- Splits two oil lines, closing and opening, to five cylinders each, under a grapple's swivel.
- Datum: swivel axis and the housing's lower face. The housing is 139.7 mm outside, with a 114.97 mm bore.
- Screw heads on the turning spindle come within 1.5 mm of that face, inside a 68 mm circle.
- A removable lid lies 67.5 mm below the face. Its 22 mm hole for the grease gun is at radius 30 mm, at 162°.
- Supply hoses come down at radius 93 mm, at -72° and 90°. Their G3/8 elbows reach 25 mm from the port face.
- Ten hoses leave below on G1/4 banjos, 21 mm across and 22 mm high with bolt and washers. The cylinders stand at -90° and every 72° from there.
- 250 bar, 25 L/min. Bearing grease must enter from below.
- One per grapple, 60 a year.

Ten banjos need 22 mm above the lid, which leaves 45.5 mm for the block. I turn it 42 mm thick from S355 bar, with a 3 mm spigot of 114.8 mm to centre it. The spigot is hollowed to 104 mm, because a solid one would hit the spindle's screw heads.

Closing oil runs 30 mm above the underside and opening oil 18 mm. On each level five drillings meet in the centre; all but the inlets are 7.5 mm. The 9 mm inlet bores leave 3 mm of steel between levels. One inlet doubles as a closing drilling, so nine plugs shut the rest.

Two flats milled 68 mm from the axis put the elbows under their hoses. Outlets sit at radius 46 mm, 18° either side of each cylinder, 28 mm apart, so neighbouring banjos clear by 7 mm.

Five M6 screws go up into the housing wall, and a hole right through, tapped at its lower end, takes the grease nipple. An indexing jig serves all the drilling.

The part in FreeCAD (millimetres):

```python
"""Distributor. z = 0 is its underside; the housing's lower face lies at z = 42. Hangs under the bearing housing, centred by a spigot. Its nipple's grease rises through both bearings and out past the seal."""

import FreeCAD as App
import Part
from FreeCAD import Vector
from math import cos, radians, sin

G18 = 9.73
G14 = 13.16
G38 = 16.66
TAP_DRILL = {5: 4.2, 6: 5, 8: 6.8, 10: 8.5, G18: 8.8, G14: 11.8, G38: 15}
CLEARANCE = {5: 5.5, 6: 6.6, 8: 9, 10: 11}
DRILL_POINT = 0.3  # length of a 118 degree point, in diameters
TINES, FRONT = 5, -90
SECTOR = 180 / TINES
HOSE_SLOTS = [(-72, 27), (87, 48)]  # only the first number is used here: the closing hose's direction
HOSE_HOLE_ANGLES = (HOSE_SLOTS[0][0], 90)
DRAIN_ANGLE = 162
GREASE_AT = (30, DRAIN_ANGLE)
HOUSING_D = 139.7
PORT_TAP, PORT_DRILL, OILWAY_D = 14, 17, 5
DISTRIBUTOR_H, DISTRIBUTOR_SPIGOT, DISTRIBUTOR_SPIGOT_D, DISTRIBUTOR_RECESS_D, INLET_FLAT = 42, 3, 114.8, 104, 68
DISTRIBUTOR_SCREW_R = 63.7
NIPPLE_TAP = 8
GALLERY_Z, OUTLET_ANGLES, OUTLET_R = (30, 18), (SECTOR / 2, -SECTOR / 2), 46  # closing, opening
GALLERY_D = 7.5
INLET_D = 9
PLUG_TAP = 10
PLUG_DRILL = 13


def polar(radius, angle):
    return Vector(radius * cos(radians(angle)), radius * sin(radians(angle)), 0)


def half_section(*steps):
    """The half section of a round piece about z, from its corners as (diameter, z)."""
    points = [Vector(0, d / 2, z) for d, z in steps]
    return Part.Face(Part.makePolygon(points + points[:1]))


def drilled(mouth, way, d, depth, thread=0, thread_depth=0):
    """What a drill, and a tap after it, take out from the mouth along the way."""
    hole = Part.makeCylinder(d / 2, depth, mouth, way)
    hole = hole.fuse(Part.makeCone(d / 2, 0, DRILL_POINT * d, mouth + way * depth, way))
    if thread:
        hole = hole.fuse(Part.makeCylinder(thread / 2, thread_depth, mouth, way))
    return hole.removeSplitter()


FOOT_PLACES = [polar(DISTRIBUTOR_SCREW_R, FRONT + 2 * SECTOR * k) for k in range(TINES)]
GREASE = polar(*GREASE_AT)
GALLERIES = [(FRONT + 2 * SECTOR * k + angle, z) for k in range(TINES) for angle, z in zip(OUTLET_ANGLES, GALLERY_Z)]
INLET_WAYS = list(zip(HOSE_HOLE_ANGLES, GALLERY_Z))
PLUGGED = [gallery for gallery in GALLERIES if gallery not in INLET_WAYS]


def distributor_holes():
    """Mouth, way, drill, depth, thread and thread depth. On each level five drillings meet in the centre with an inlet, which on the upper level is itself one of the five; an outlet rises into each drilling from below."""
    holes, up, top = [], Vector(0, 0, 1), DISTRIBUTOR_H + DISTRIBUTOR_SPIGOT
    for ways, radius, tapped, oilway, past in ((INLET_WAYS, INLET_FLAT, (TAP_DRILL[G38], PORT_DRILL, G38, PORT_TAP), INLET_D, 3),
                                              (PLUGGED, HOUSING_D / 2, (TAP_DRILL[G18], PLUG_DRILL, G18, PLUG_TAP), GALLERY_D, -1)):
        for angle, z in ways:
            mouth, inward = polar(radius, angle) + Vector(0, 0, z), polar(-1, angle)
            holes += [(mouth, inward, *tapped), (mouth, inward, oilway, radius + past, 0, 0)]
    for angle, z in GALLERIES:
        holes.append((polar(OUTLET_R, angle), up, TAP_DRILL[G14], PORT_DRILL, G14, PORT_TAP))
        if z > PORT_DRILL + GALLERY_D / 2:
            holes.append((polar(OUTLET_R, angle), up, OILWAY_D + 1, z, 0, 0))
    return holes + [(GREASE, up, TAP_DRILL[6], top, 6, NIPPLE_TAP)] + [(place, up, CLEARANCE[6], top, 0, 0) for place in FOOT_PLACES]


top = DISTRIBUTOR_H + DISTRIBUTOR_SPIGOT
block = half_section((0, 0), (HOUSING_D - 2, 0), (HOUSING_D, 1), (HOUSING_D, DISTRIBUTOR_H), (DISTRIBUTOR_SPIGOT_D, DISTRIBUTOR_H), (DISTRIBUTOR_SPIGOT_D, top - 0.5),
                     (DISTRIBUTOR_SPIGOT_D - 1, top), (DISTRIBUTOR_RECESS_D, top), (DISTRIBUTOR_RECESS_D, DISTRIBUTOR_H), (0, DISTRIBUTOR_H)).revolve(Vector(0, 0, 0), Vector(0, 0, 1), 360)
beyond_flat = Part.makeBox(HOUSING_D, HOUSING_D, top, Vector(INLET_FLAT, -HOUSING_D / 2, 0))
for angle in HOSE_HOLE_ANGLES:
    block = block.cut(beyond_flat.rotated(Vector(0, 0, 0), Vector(0, 0, 1), angle))
for hole in distributor_holes():
    block = block.cut(drilled(*hole))

result = block.removeSplitter()
Part.show(result)
```
